- Front housing of a three-pole switch. It carries the snap mechanism and the changeover gear. Two stand side by side within 105 mm and pass a window 46 mm high. 60,000 a year.
- Datum: the base's rim and the spindle axis.
- Behind: a loose deck, 49 × 45.2 × 1.9 mm, to be clamped. The cam pushes it forward with 60 N. Four 4.5 mm base pillars end 12.6 mm forward, at ±8.75 mm across and ±17.5 mm up.
- Base side slots, 6 mm wide, need closing to 7.4 mm behind the rim.
- Inside: a 9.6 mm spindle journal and a rotor turning 88°. It must stop against something 1.2 mm thick, 1.3 mm left of the axis above and right of it below, from 7.4 mm out.
- Two sprung struts (stems 1 × 4 mm, washers 9 mm) rock 22.5 mm out at 34° and 214°, pushing 32 to 54 N.
- The gear plate is screwed on 16.2 mm forward, ±14.5 mm up.
- Added poles plug into either side. Indoors, finger-safe.

This housing has to clamp a deck, anchor two springs and stop a rotor, so I make it one moulding and let its inner ribs do all three. Flame-retardant glass-filled nylon suits a wall around live parts.

It is 44.8 mm high, which leaves 0.6 mm above and below in the window, and 52.4 mm wide, so two make 104.8 mm. Walls and roof are 1.6 mm.

Two 1.2 mm ribs stop the rotor in both directions, one face for off and the other for on. They end on the deck, and with two slanting braces they back it against the cam's 60 N.

Each strut's stem passes between two lips 2.2 mm apart. The stem is 1 mm thick, so it can swing, and the rounded lips let the washer rock.

The case screws' seats are sunk 2 mm, so that their heads stay clear of the gear plate. Tongues 7.4 mm long close the base's side slots. The sockets and clip slots for an added pole cost one mould slide at each side.

CAD program (CadQuery, mm):

```python
"""Nose."""

from math import radians, tan
import cadquery as cq

DRAFT = 0.6
WEB = 1.2
WALL = 1.6
PLAY, FIT = 0.2, 0.1
WIDTH = 52.4
PITCH = 17.5
SIDE = WIDTH / 2
RIM_Z = 46
NOSE_Z = 62.2
NOSE_H, NOSE_R, NOSE_L = 44.8, 2, NOSE_Z - RIM_Z  # for the DIN 43880 panel window
DECK_T = 1.9
ROOF = NOSE_L - WALL
SOCKET = 4.5
SOCKET_DEEP = 1.8
SOCKET_KEY = 3.2
SOCKET_Y = 14.5
FRONT_SOCKET_Z = 54
POLE_SLOT, POLE_SLOT_Z = 11, 59
STUB_T, STUB_Z, STUB_L = 5.2, 32, 6.4
CASE_Y = 17.5
CASE_D = 2.2
CASE_SEAT = 60.2
PILLAR_D = 4.5
PILLAR_Z = 58.6
JOURNAL_D = 9.6
ROTOR_R, ARM_R, STOP_SHIFT, ANCHOR_R, ANCHOR_AT, THROAT, LIP_R = 7, 8.5, 1.3, 22.5, 34, 2.2, 0.5
BRACE_AT = 148
FIX_Y = 14.5
FIX_L = 9.5
FIX_BOSS = 6.5
FIX_PILOT = 2.4


def both_ends(r, angle):
    """Two opposite places at radius r, turned to face outward."""
    return [
        cq.Location((0, 0, 0), (0, 0, 1), a) * cq.Location((r, 0, 0))
        for a in (angle, angle + 180)
    ]


def pillars(z):
    return cq.Workplane("XY", origin=(0, 0, z)).rarray(PITCH, 2 * CASE_Y, 2, 2)


def post(d, z0, z1, draft):
    """A round boss or hole, d across at z0 and narrowing toward z1."""
    height = abs(z1 - z0)
    return cq.Solid.makeCone(
        d / 2,
        d / 2 - height * tan(radians(draft)),
        height,
        cq.Vector(0, 0, z0),
        cq.Vector(0, 0, 1 if z1 > z0 else -1),
    )


def side_sockets(z):
    """Keyed sockets in both sides, for an added pole."""
    places = cq.Workplane("XY", origin=(0, 0, z)).rarray(WIDTH, 2 * SOCKET_Y, 2, 2)
    sockets = places.box(2 * SOCKET_DEEP, SOCKET, SOCKET, combine=False)
    keys = places.box(2 * SOCKET_DEEP, WALL, SOCKET_KEY, centered=(True, True, False), combine=False)
    return sockets, keys


lip_y = THROAT / 2 + LIP_R
lip = [
    (0, lip_y - LIP_R),
    (11, lip_y + 2.2),
    (3.4, lip_y + 10),
    (FIT - LIP_R, lip_y),
    (0, lip_y - LIP_R),
]
lips = (
    cq.Sketch()
    .push([(0, lip_y), (0, -lip_y)])
    .circle(LIP_R)
    .reset()
    .polygon(lip)
    .polygon([(x, -y) for x, y in reversed(lip)])
    .polygon([(1.3, 2.6), (11, 5), (4.8, 11.6), (1.3, 2.6)], mode="s")
    .clean()
)

pocket = (
    cq.Sketch()
    .rect(WIDTH - 2 * WALL, NOSE_H - 2 * WALL)
    # floors of the sockets
    .push([(x, y) for x in (-SIDE, SIDE) for y in (-NOSE_H / 2, NOSE_H / 2)])
    .rect(2 * (SOCKET_DEEP + WEB), NOSE_H - 2 * SOCKET_Y + SOCKET + 2, mode="s")
    .reset()
    # ribs that stop the rotor and back the deck
    .push([(-STOP_SHIFT, NOSE_H / 2), (STOP_SHIFT, -NOSE_H / 2)])
    .rect(WEB, NOSE_H - 2 * (ROTOR_R + 2 * PLAY), mode="s")
    .reset()
    # braces against the cam's thrust
    .push(both_ends(ARM_R + WALL + SIDE / 2, BRACE_AT))
    .rect(SIDE, WEB, mode="s")
    .reset()
    # two lips guide each toggle's stem and seat its washer
    .push(both_ends(ANCHOR_R, ANCHOR_AT))
    .face(lips, mode="s")
    .reset()
    .clean()
)

top = NOSE_H / 2 - NOSE_L * tan(radians(DRAFT))
nose = (
    cq.Workplane("YZ", origin=(-SIDE, 0, 0))
    .polyline([(-NOSE_H / 2, 0), (NOSE_H / 2, 0), (top, NOSE_L), (-top, NOSE_L)])
    .close()
    .extrude(WIDTH)
    .edges("|X and >Z")
    .fillet(NOSE_R)
)
nose = nose.cut(cq.Workplane("XY").placeSketch(pocket).extrude(ROOF, taper=DRAFT))
nose = nose.cut(
    cq.Workplane("XY").box(WIDTH - 2 * WALL, NOSE_H, DECK_T, centered=(True, True, False))
)

# tongues that form the front edge of the side windows
tongue_l = RIM_Z - (STUB_Z + STUB_L + PLAY)
tongue_w = STUB_T + 3 * PLAY
narrowing = 2 * tongue_l * tan(radians(DRAFT))
for x in (-(WIDTH - WALL) / 2, (WIDTH - WALL) / 2):
    nose = nose.union(
        cq.Workplane("XY", origin=(x, 0, 0))
        .rect(WALL, tongue_w)
        .workplane(offset=-tongue_l)
        .rect(WALL - narrowing, tongue_w - narrowing)
        .loft()
    )

# clip slots for an added pole
nose = nose.cut(
    cq.Workplane("XY", origin=(0, 0, POLE_SLOT_Z - RIM_Z))
    .rarray(WIDTH, 1, 2, 1)
    .box(1.4, POLE_SLOT, 1.8)
)
for sockets in side_sockets(FRONT_SOCKET_Z - RIM_Z):
    nose = nose.cut(sockets)
nose = nose.cut(
    cq.Workplane("XY", origin=(0, 0, ROOF)).circle((JOURNAL_D + PLAY) / 2).extrude(WALL)
)

# screw bosses
boss = post(FIX_BOSS, ROOF, NOSE_L - FIX_L - PLAY, 1)
pilot = post(FIX_PILOT, NOSE_L, NOSE_L - FIX_L + 1, DRAFT)
for y in (-FIX_Y, FIX_Y):
    place = cq.Location((0, y, 0))
    nose = nose.union(cq.Workplane(obj=boss.moved(place)))
    nose = nose.cut(cq.Workplane(obj=pilot.moved(place)))

# sunk seats of the case screws
pillar_z = PILLAR_Z - RIM_Z
seat_z = CASE_SEAT - RIM_Z
nose = nose.union(pillars(pillar_z).circle(PILLAR_D / 2 + WALL).extrude(ROOF - pillar_z))
nose = nose.cut(pillars(seat_z).circle((PILLAR_D + PLAY) / 2).extrude(NOSE_L - seat_z))
nose = nose.cut(pillars(0).circle((CASE_D + PLAY) / 2).extrude(NOSE_L))

result = nose
```
